Sheets of this one shape, 8.1 million a year, are bonded into the 28.35 mm long core of a servo motor's stator. About the common axis, the core is glued into a 36 mm housing bore and surrounds a ten-pole rotor 22.8 mm across that turns at up to 6000 rpm; it carries twelve coils of 134 turns, wound in place by a needle that needs a 0.8 mm lane, over slot film 0.15 mm thick. Each tooth sees a flux of about 150 µWb, and the plastic end pieces plug in with three 1 mm pegs at radius 16.7 mm, 120° apart, on the middle of a tooth.

Ten poles at 6000 rpm reverse the flux at 500 Hz, so the sheet is thin, low-loss silicon steel: M270-35A, 0.35 mm. At millions a year it comes from a progressive die.

The bore is 23.4 mm, which leaves a 0.3 mm running gap. The outside is 35.96 mm, for a film of adhesive. Teeth 3 mm wide carry 150 µWb at about 1.8 T over the core's length. That flux splits two ways behind the tooth, so the ring may thin to 1.4 mm at the middle of a slot.

Tooth shoes 4.7 mm wide spread over the magnets yet leave slot mouths of 1.4 mm, enough for the needle's lane. The slots' corners have a 0.3 mm radius, so the creased film lies against them. Three 1.2 mm holes take the pegs with play. They sit behind teeth, where the ring is thickest.

The model, in build123d:

```python
"""Stator lamination."""

from math import atan2, cos, degrees, hypot, radians, sin
from build123d import *

TEETH = 12
LAMINATION_T = 0.35
STATOR_D, STATOR_BORE, BOND = 36, 23.4, 0.04
TOOTH_W, SHOE_W, SHOE_BACK, SLOT_BACK = 3, 4.7, 12.5, 16  # the last two from the axis, along a tooth
LINER_T, LINER_R = 0.15, 0.15
PEGS = 3
PEG_RADIUS = 16.7
PEG_HOLE_D = 1.2


def polar(radius, angle):
    return radius * cos(radians(angle)), radius * sin(radians(angle))


def turned(place, angle):
    return polar(hypot(*place), degrees(atan2(place[1], place[0])) + angle)


def outline(corners):
    """A polygon; a corner with a third number is rounded by it."""
    with BuildSketch() as sketch:
        Polygon(*(corner[:2] for corner in corners), align=None)
        for x, y, *radius in corners:
            if radius:
                fillet(sketch.vertices().sort_by_distance((x, y))[0], radius[0])
    return sketch.sketch


def both_flanks(flank, inset):
    """One side of a stator slot, as (along the tooth, across it), with the slot's apex and its other side; the slot lies on the x axis."""
    half = 180 / TEETH
    flank = [turned(corner, -half) for corner in (*flank, (SHOE_BACK + inset, TOOTH_W / 2 + inset), (SLOT_BACK - inset, TOOTH_W / 2 + inset))]
    return [*flank, ((SLOT_BACK - inset) / cos(radians(half)), 0), *((x, -y) for x, y in reversed(flank))]


def slot_corners():
    """Its mouth runs out into the bore; all other corners are rounded."""
    corners = both_flanks([(STATOR_BORE / 2 - 1, SHOE_W / 2), (SHOE_BACK, SHOE_W / 2)], 0)
    return [corners[0], *((*corner, LINER_R + LINER_T) for corner in corners[1:-1]), corners[-1]]


def toothed_ring(outside, bore):
    slot = outline(slot_corners())
    with BuildSketch() as sketch:
        Circle(outside / 2)
        Circle(bore / 2, mode=Mode.SUBTRACT)
        with PolarLocations(0, TEETH, 180 / TEETH):
            add(slot, mode=Mode.SUBTRACT)
    return sketch.sketch


with BuildPart() as part:
    extrude(toothed_ring(STATOR_D - BOND, STATOR_BORE), amount=LAMINATION_T)
    with PolarLocations(PEG_RADIUS, PEGS):
        Hole(PEG_HOLE_D / 2)

result = part.part
```
